On one side of a robot's wrist, a removable part must carry the inner ring of a ball bearing and let cables in through its centre. The wrist has a 42 mm seat, 4 mm deep, with four M3 threads on a 33 mm circle at its floor. The 15 × 24 × 5 mm bearing starts 0.5 mm outside the wrist's side face; the forearm holds its outer ring, which could creep inward.

The forearm passes 0.5 mm from that side face, so nothing else may stand out there. The cables run in a snap-in liner for an 11 mm hole 10 mm long. The radial load can reach 0.4 kN, the joint swings 120° each way, and 400 are needed a year.

With only 0.5 mm to the forearm, the flange has to lie flush. It is a disc of 41.96 mm diameter and 4 mm thickness that fills the seat, held by four countersunk M3 screws.

A boss 6 mm long carries the bearing on a 14.99 mm diameter, so the inner ring can slide. At its root a step 0.2 mm high and 17 mm across leaves 0.3 mm to that ring. Should the bearing creep, the inner ring lands on the step, and the outer ring stays 0.2 mm off the disc.

The 11 mm bore takes the cable liner and leaves a 2 mm wall in the boss. With 0.4 kN acting 3 mm out, it bends at about 5 N/mm², so aluminium is strong enough, though a sliding ring marks it sooner than steel. I turn the cap from 6061 bar, drill the screw circle and leave it bare.

CAD program (OpenSCAD, mm):

```openscad
// Wrist cap.

$fn = 96;

SLIP = 0.04;  // a pilot is this much under its bore
BEARING_FIT = 0.01;  // one ring of a ball bearing sits this tight, and the other slides with this much play
CLEARANCE = 3.4;  // M3
COUNTERSINK = 6.72;
eps = 0.01;

// thin ball bearings of ISO 15, sealed on both sides
B6802_BORE = 15;
B6802_INNER = 17.9;

CAP_D = 42;
CAP = 4;
CAP_BORE = 11;
CAP_SCREWS = [for (k = [0:3]) 45 + k * 90];
CAP_SCREWS_D = 33;
CAP_SHOULDER = 0.2;
CAP_SHOULDER_D = 17;
CAP_PROFILE = [
    [CAP_BORE / 2, -CAP],
    [(CAP_D - SLIP) / 2 - 0.3, -CAP],
    [(CAP_D - SLIP) / 2, 0.3 - CAP],
    [(CAP_D - SLIP) / 2, 0],
    [B6802_INNER / 2, 0],
    [CAP_SHOULDER_D / 2, CAP_SHOULDER],
    [(B6802_BORE - BEARING_FIT) / 2, CAP_SHOULDER],
    [(B6802_BORE - BEARING_FIT) / 2, 5.6],
    [B6802_BORE / 2 - 0.4, 6],
    [CAP_BORE / 2 + 0.5, 6],
    [CAP_BORE / 2, 5.5]
];

// Countersunk through hole, down from z = 0
module countersunk(d, head, depth) {
    sink = (head - d) / 2;
    translate([0, 0, -depth - eps])
        cylinder(d = d, h = depth + 2 * eps);
    translate([0, 0, -sink])
        cylinder(r1 = d / 2, r2 = head / 2 + eps, h = sink + eps);
}

difference() {
    rotate_extrude($fn = 192)
        polygon(CAP_PROFILE);
    for (a = CAP_SCREWS)
        rotate([0, 0, a])
            translate([CAP_SCREWS_D / 2, 0, 0])
                countersunk(CLEARANCE, COUNTERSINK, CAP);
}
```
